Design the motor shaft for a robot joint whose cables run through its middle. Measure from the motor's flange face, positive toward the reducer.

- Bearings 25 x 37 x 7 mm lie at -50 to -43 and -10 to -3; the shaft is held between them.
- A 25 mm lip seal runs at -2.2 to 1.8, with grease beyond it.
- The reducer's wave generator has a 24 mm D-bore from 2.5 to 27, its flat 11.3 mm from the axis.
- The rotor has a 51 mm bore and lies at -36 to -11. The stator round it leaves 62 mm.
- Brake and encoder discs, bore 24 mm, lie between -72 and -54. The encoder's back wall is at -72.5.
- A fixed 20 mm cable tube passes right through.

Peak torque is 5.3 N m, top speed about 4,700 rpm. Fifty a year.

The cable tube sets the bore: 21 mm leaves 0.5 mm all round a tube that stands still. The walls are then thin, so I choose 42CrMo4, turned in two chuckings with its seats ground.

The journals are 25.01 mm, a light press fit. Their shoulders face outward at -43 and -10, so the two bearings hold the shaft both ways. The front journal runs on to 2.2 mm and serves the seal as well. The lip rubs there at about 6 m/s, though, and would wear a groove into plain 42CrMo4 of some 30 HRC, so the front journal is induction-hardened to 55 HRC, 1 mm deep, before it is ground. Its finished wall of 2 mm would harden right through and warp; the hardening is therefore done between the two chuckings, while the shaft is still solid, and the bore is then cut in the soft core.

The rotor is bonded on a 50.96 mm seat against a 2 mm collar that fixes its place. Both ends are 23.96 mm, for the discs at the rear and the wave generator in front.

A milled flat, 11.3 mm from the axis, drives the wave generator. The wall there is 0.8 mm. Treated as a tube of that wall throughout, 5.3 N m gives about 9 MPa of shear. The shaft ends at 18.4 mm and is 90.4 mm long.

The part in CadQuery (millimetres):

```python
"""Hollow shaft 32."""

import cadquery as cq

RACE = 0.01
BOND = 0.04
SPIGOT = 1.8
FLAT = 0.7

# Gear
gear_long = 34
out_deep = 12

# Motor
stack = 23
motor_long = 35
rotor_bore = 51

# Tail
brake = 14
encoder = 8

# Drive
journal = 25  # bearing 6805, front and rear
bearing_wide = 7
seal_wide = 4
setback = 6
bore = 21

can_floor = setback + motor_long + 2
can_long = can_floor + bearing_wide + 2
tail_end = can_long + brake + encoder

# The front of the wave generator's wide hub, from the reducer's back; its narrower nose runs on beyond the shaft.
hub_top = gear_long - out_deep - 3.6

# The shoulder under a motor's front bearing.
front_foot = SPIGOT - seal_wide - 0.8 - bearing_wide

flat_x = (journal - 1) / 2 - FLAT

middle = -setback - motor_long / 2
low, high = middle - stack / 2, middle + stack / 2

# The journals of bearings and seal, and the seats of discs and wave generator.
fit, thin = journal + RACE, journal - 1 - BOND

seat = rotor_bore - BOND
neck = journal + 2.5
end = 2 - tail_end
shoulder = 2.5

# From the encoder's end to the wave generator, as (diameter, z) corners.
# It lies between two bearings, whose seats have their shoulders outward.
profile = [
    (bore, end),
    (thin - 0.6, end),
    (thin, end + 0.3),
    (thin, -can_long),
    (fit - 0.6, -can_long),
    (fit, 0.3 - can_long),
    (fit, -can_floor),
    (neck, -can_floor),
    (neck, low - 3),
    (seat + 3, low - 3),
    (seat + 3, low - 1),
    (seat, low - 1),
    (seat, high + 1),
    (neck, high + 1),
    (neck, front_foot),
    (fit, front_foot),
    # From a journal down to the seat of a wave generator, and on to the tip.
    (fit, shoulder - 0.3),
    (fit - 0.6, shoulder),
    (thin, shoulder),
    (thin, hub_top - 0.3),
    (thin - 0.6, hub_top),
    (bore, hub_top),
]

# The front journal is induction-hardened to 55 HRC, 1 mm deep, before the shaft is bored, and ground afterwards
shaft = (
    cq.Workplane("XZ")
    .polyline([(d / 2, z) for d, z in profile])
    .close()
    .revolve(360, (0, 0, 0), (0, 1, 0))
)

flat = (
    cq.Workplane("XY", origin=(flat_x, 0, shoulder))
    .box(journal - flat_x, 2 * journal, hub_top - shoulder, centered=(False, True, False))
)

result = shaft.cut(flat)
```
